- Closes the rear of an operator console's hollow column, and gives access to the wiring inside.
- Datum: the deck that the column stands on, and the column's middle.
- The column's side walls are 236 mm apart on the inside; the back is joined between them, flush with their rear edges.
- Above, the console's head slopes up to the rear at 43°. Its underside is 396 mm above the deck at the back's inner face.
- Inside are an isolator at height 187 mm and two light strips centred at height 138. A hand with a screwdriver must reach them.
- A separate cover, 244 mm wide over its bends, spans heights 6 to 244 mm.
- The head weighs several kilograms, and people lean on it.
- 100 are needed each year.

An open-backed column would twist when somebody leans on the head. A flat 2 mm DC01 sheet welded between the side walls closes the section, and needs only a laser cut, a brushing on both sides and no bend. It is 236 mm wide and 396 mm high, so it fills the space from deck to head. The top edge is cut square; the slope opens a gap of under 2 mm at the outer face, which the weld can bridge.

The access opening is 190 x 190 mm, from 30 to 220 mm above the deck. Isolator and light strips lie within that height. A frame of 23 mm stays on each side and 176 mm above, which keeps the column closed where it meets the head. The corners have a 15 mm radius, kinder to hands and cables than sharp ones. The brushing breaks all cut edges by 0.3 mm, so that the opening does not cut the hand that reaches in; the program does not draw this. The cover overlaps the opening by 24 mm at top and bottom.

CAD program (OpenSCAD, mm):

```openscad
/* Console back, where it stands in the machine: z = 0 is the floor, 850 below the deck; x = 0 is the cabinet's end, and y = 0 the column's middle. */

$fn = 96;

DECK_Z = 850;
SKIN_T = 2;
COLUMN_X = [66, 232];
COLUMN_W = 240;
HATCH_Z = [856, 1094];
HATCH_W = 190;
HATCH_R = 15;
HEAD = [340, 420, 100];
HEAD_TILT = 43;
HEAD_EDGE = [-6, 1163];

// The height of the head's back above x.
function under_head(x) =
    HEAD_EDGE[1] - HEAD[2] / cos(HEAD_TILT) + (x - HEAD_EDGE[0]) * tan(HEAD_TILT);

module rounded_square(w, r) {
    offset(r = r) square(w - 2 * r, center = true);
}

x = COLUMN_X[1] - SKIN_T;
y = COLUMN_W / 2 - SKIN_T;

translate([x, 0, 0])
    rotate([90, 0, 90])
        linear_extrude(height = SKIN_T)
            difference() {
                translate([-y, DECK_Z])
                    square([2 * y, under_head(x) - DECK_Z]);
                translate([0, (HATCH_Z[0] + HATCH_Z[1]) / 2])
                    rounded_square(HATCH_W, HATCH_R);
            }
```
